The lower deck of a two-tier hand trolley, used indoors at 5 to 35 °C, carries 75 kg spread over at least 600 x 400 mm and may sag 8 mm. From the centre of its top (x across, y along), it lies 15.5 mm down on 20 mm wide steel bars at x = ±202 and on 112 mm wide steel cross-members at y = -228 and 256, whose M5 nuts stand 4 mm high at (±162, -190), (±134, -266), (±162, 218) and (±134, 294), and M8 nuts 6.5 mm high at x = ±118 and ±178, y = -268, -188, 216 and 296; 22 mm posts pass through at (±202, ±330) to 22 mm square steel feet, whose tops lie 12.5 mm down, and 5 mm gate pegs drop 8 mm in at (214.7, ±250). Of 8,000 decks a year half are upper decks, which lie on the bars alone and take 4.8 mm tapping screws from below at (±202, ±100).

Eight thousand a year in one shape pays for an injection mould, so the deck is PP, 710 x 455 mm with a 40 mm rim. The skin is 3.5 mm. Ribs 2.4 mm thick at the root limit sink marks on top. Thirteen cross ribs run into the rim, eleven of them rest on the steel and carry the goods to it, and every rib is cut back where steel lies beneath, with at least 1.5 mm of room each side.

The post sockets are 25 mm, which leaves 1.5 mm all round for warmth and shrinkage scatter. Slots of 10 x 5.8 mm take the pegs. Five 25 mm holes have seats for plugs.

All screw bosses are moulded blind, so an upper deck shows no screw holes. This lower one is then drilled 6 mm through over the eight nuts and countersunk at 90°. Those bosses end 4 mm short of the steel and land on the nuts.

The model, in FreeCAD:

```python
"""Deck. The lower deck: the same moulding, drilled for the screws that hold it on the castor bearers."""

import FreeCAD as App
import Part
from FreeCAD import Vector
import math

DECK_W, DECK_L, DECK_H, DECK_CORNER, DECK_EDGE = 455, 710, 40, 18, 2
DECK_Z = 146
DRAFT, RIB_DRAFT = 1, 0.5
SKIN, BOSS_WALL, RIB, RIB_ROOT = 3.5, 3, 2.4, 0.8
BELLY_H, BELLY_X, BELLY_Y = 46, 216.5, 168  # the long ribs hang below the rim between the castors
RIB_H, LONG_RIBS, MIDDLE_RIBS, CROSS_RIBS, BAY_RIBS = 38, (30, 88), (120, 180), (0, 50, 100, 165), (-290, 194)
SOCKET_D, SOCKET_H, STEEL_PLAY = 25, 10, 1.5  # room round tubes and frame, for the scatter of its shrinkage
SPRUE_D, SPRUE_AT = 6, (0, CROSS_RIBS[1] / 2)  # its stub stays on the underside, between two ribs
PLUG_D, PLUG_HEAD, PLUG_SUNK = 25, 30, 1
PLUGS = [*((x, y) for x in (-155, 155) for y in (-123, 123)), (0, -254)]
DECK_SCREW, DECK_SCREW_HEAD, DECK_SCREW_AT = 5, 11.2, (14, 38)  # M5 countersunk, two over each castor
BOSS_D, DECK_SCREW_HOLE = 11, 6
SHELF_SCREW_Y, PILOT_D, PILOT_FLOOR = CROSS_RIBS[2], 3.7, 2.5  # 4.8 tapping screws from below
CASTOR_H = 128
CASTOR_X, SWIVEL_Y, RIGID_Y = 148, -228, 256
TUBE, POST_X, POST_Y = 22, 202, 330
BAR = 20
BEARER_W = 112
BEARER_T = 2.5
DECK_NUT = (DECK_SCREW, 10, 4, 7)
SEAT_H = DECK_Z - CASTOR_H - BEARER_T  # from a deck's top to the steel that its ribs lie on
FRAME_D = 6
PEG_D = 5
GRID_D = 3.2
MESH = 50
PLAY = 0.5
UPRIGHT_Y = (FRAME_D + GRID_D) / 2
POST_IN = UPRIGHT_Y + (GRID_D + TUBE) / 2  # with GATE_GAP, from a post's middle out to the gate's bottom wire
BOLT_X = 5 * MESH
GATE_GAP = 1
PEG_SLOT_L = 10
PEG_SLOT_W = 5.8
PEG_Y = (FRAME_D + PEG_D) / 2
SIDES = (-1, 1)
POSTS = [(i * POST_X, j * POST_Y) for j in SIDES for i in SIDES]
BEARERS = (SWIVEL_Y, RIGID_Y)
BEARER_SCREWS = [(s * (CASTOR_X + j * DECK_SCREW_AT[0]), j * DECK_SCREW_AT[1]) for s in SIDES for j in SIDES]
DECK_SCREWS = [(x, at + way * y) for at, way in zip(BEARERS, (1, -1)) for x, y in BEARER_SCREWS]
SHELF_SCREWS = [(i * POST_X, j * SHELF_SCREW_Y) for j in SIDES for i in SIDES]
PEG_SLOTS = [(POST_X + POST_IN + GATE_GAP - PEG_Y, s * BOLT_X) for s in SIDES]
UP, DOWN = Vector(0, 0, 1), Vector(0, 0, -1)


def deck_ribs():
    """Each rib as (x, y, size in x, size in y, depth). They run on into the rim; the cross ribs carry the load to the side bars."""
    end, side, middle = (DECK_L - SKIN) / 2, (DECK_W - SKIN) / 2, CROSS_RIBS[-1]
    along = [(x, -end, end, RIB_H) for x in LONG_RIBS] + [(x, -BELLY_Y, BELLY_Y, BELLY_H) for x in (*LONG_RIBS, BELLY_X)]
    along += [(x, -middle, middle, RIB_H) for x in MIDDLE_RIBS] + [(CASTOR_X, -end, -middle, RIB_H), (CASTOR_X, middle, end, RIB_H)]
    across = sorted({*(s * y for y in (*CROSS_RIBS, POST_Y) for s in SIDES), *BEARERS, *BAY_RIBS})
    return [(s * x, (a + b) / 2, RIB, b - a, h) for x, a, b, h in along for s in SIDES] + [(0, y, 2 * side, RIB, RIB_H) for y in across]


def hanging_block(x, y, across, along, z, height, angle):
    """A block that hangs from a rectangle at z and narrows by that angle."""
    slope = height * math.tan(math.radians(angle))
    block = Part.makeWedge(
        -across / 2, 0, -along / 2, slope - along / 2, slope - across / 2,
        across / 2, height, along / 2, along / 2 - slope, across / 2 - slope,
    )
    block.Placement = App.Placement(Vector(x, y, z), App.Rotation(Vector(1, 0, 0), -90))  # its y axis points down
    return block


def hanging_cone(x, y, radius, z, height, angle):
    """A round peg that hangs from a circle at z and narrows by that angle."""
    slope = height * math.tan(math.radians(angle))
    return Part.makeCone(radius, radius - slope, height, Vector(x, y, z), DOWN)


def rounded_outline(centres, radius, z):
    """A closed wire at z: equal arcs round the centres, taken anticlockwise, with straight lines between them."""
    turn = 360 / len(centres)
    arcs = [Part.makeCircle(radius, Vector(x, y, z), UP, i * turn, (i + 1) * turn) for i, (x, y) in enumerate(centres)]
    edges = []
    for arc, following in zip(arcs, arcs[1:] + arcs[:1]):
        edges += [arc, Part.makeLine(arc.Vertexes[-1].Point, following.Vertexes[0].Point)]
    return Part.Wire(edges)


def rounded_block(width, length, corner, height):
    """A block that rises from a rounded outline at the rim's lower edge and narrows by the draft."""
    x, y = width / 2 - corner, length / 2 - corner
    centres = [(x, y), (-x, y), (-x, -y), (x, -y)]
    slope = height * math.tan(math.radians(DRAFT))
    lower = rounded_outline(centres, corner, -DECK_H)
    upper = rounded_outline(centres, corner - slope, height - DECK_H)
    return Part.makeLoft([lower, upper], True, True)


def hanging_slot(x, y, length, width, z, height):
    """A block that hangs from a slot along y at z and narrows by the ribs' draft."""
    reach = (length - width) / 2
    centres = [(x, y + reach), (x, y - reach)]
    slope = height * math.tan(math.radians(RIB_DRAFT))
    upper = rounded_outline(centres, width / 2, z)
    lower = rounded_outline(centres, width / 2 - slope, z - height)
    return Part.makeLoft([lower, upper], True, True)


def deck_slab():
    slab = rounded_block(DECK_W, DECK_L, DECK_CORNER, DECK_H)
    top = max(slab.Faces, key=lambda f: f.CenterOfMass.z)
    return slab.makeFillet(DECK_EDGE, top.Edges)


def deck_holes():
    """All that the mould sinks into the deck from its top: tube sockets, slots for the gate's pegs and plug seats."""
    flare = 2 * SOCKET_H * math.tan(math.radians(RIB_DRAFT))
    holes = [hanging_cone(x, y, (SOCKET_D + flare) / 2, 0, SOCKET_H, RIB_DRAFT) for x, y in POSTS]
    holes += [hanging_slot(x, y, PEG_SLOT_L + flare, PEG_SLOT_W + flare, 0, SOCKET_H) for x, y in PEG_SLOTS]
    holes += [Part.makeCylinder(PLUG_HEAD / 2 + PLAY, PLUG_SUNK, Vector(x, y, 0), DOWN) for x, y in PLUGS]
    holes += [Part.makeCylinder(PLUG_D / 2, SKIN, Vector(x, y, 0), DOWN) for x, y in PLUGS]
    return holes


def deck_recesses():
    """Where the ribs are cut back for side bars, castor bearers and post feet, and the blind holes of the screw bosses."""
    room = 2 * STEEL_PLAY
    foot = SOCKET_D + 4 * BOSS_WALL
    seats = [(s * POST_X, 0, BAR + room, 2 * POST_Y, SEAT_H) for s in SIDES]
    seats += [(0, y, 2 * POST_X, BEARER_W + room, SEAT_H) for y in BEARERS]
    seats += [(x, y, foot, foot, SOCKET_H) for x, y in POSTS]
    recesses = [hanging_block(x, y, across, along, -depth, BELLY_H, -RIB_DRAFT) for x, y, across, along, depth in seats]
    for places, d in ((DECK_SCREWS, DECK_SCREW), (SHELF_SCREWS, PILOT_D)):
        recesses += [hanging_cone(x, y, d / 2, -PILOT_FLOOR, BELLY_H, -RIB_DRAFT) for x, y in places]
    return recesses


def make_upper_deck():
    """Both decks come from this one mould; its screw bosses are blind."""
    hollow = rounded_block(DECK_W - 2 * SKIN, DECK_L - 2 * SKIN, DECK_CORNER - SKIN, DECK_H - SKIN)

    under = []
    for x, y, across, along, depth in deck_ribs():
        under.append(hanging_block(x, y, across, along, -SKIN, depth - SKIN, RIB_DRAFT))
    bosses = [
        ([SPRUE_AT], SPRUE_D / 2, BELLY_H),
        (POSTS, SOCKET_D / 2 + BOSS_WALL, SOCKET_H),
        (DECK_SCREWS, BOSS_D / 2, SEAT_H - DECK_NUT[2]),
        (SHELF_SCREWS, BOSS_D / 2, SEAT_H),
    ]
    for places, radius, depth in bosses:
        under += [hanging_cone(x, y, radius, -SKIN, depth - SKIN, RIB_DRAFT) for x, y in places]
    for x, y in PEG_SLOTS:
        under.append(hanging_slot(x, y, PEG_SLOT_L + 2 * BOSS_WALL, PEG_SLOT_W + 2 * BOSS_WALL, -SKIN, SOCKET_H - SKIN))

    deck = deck_slab().cut(hollow).multiFuse(under).removeSplitter()
    for hole in deck_holes():
        deck = deck.cut(hole)

    cells = [f for f in deck.Faces if f.BoundBox.ZLength < 0.1 and abs(f.CenterOfMass.z + SKIN) < 0.1]
    bays = [cell.OuterWire.Edges for cell in cells]
    roots = [edge for bay in bays if not any(isinstance(e.Curve, Part.Circle) for e in bay) for edge in bay]
    deck = deck.makeFillet(RIB_ROOT, roots)  # sharp round the bosses

    for recess in deck_recesses():
        deck = deck.cut(recess)
    return deck


result = make_upper_deck()
for x, y in DECK_SCREWS:
    top = Vector(x, y, 0)
    hole = Part.makeCylinder(DECK_SCREW_HOLE / 2, SEAT_H, top, DOWN)
    head = Part.makeCone(DECK_SCREW_HEAD / 2, 0, DECK_SCREW_HEAD / 2, top, DOWN)
    result = result.cut(hole).cut(head)
result = result.removeSplitter()
Part.show(result)
```
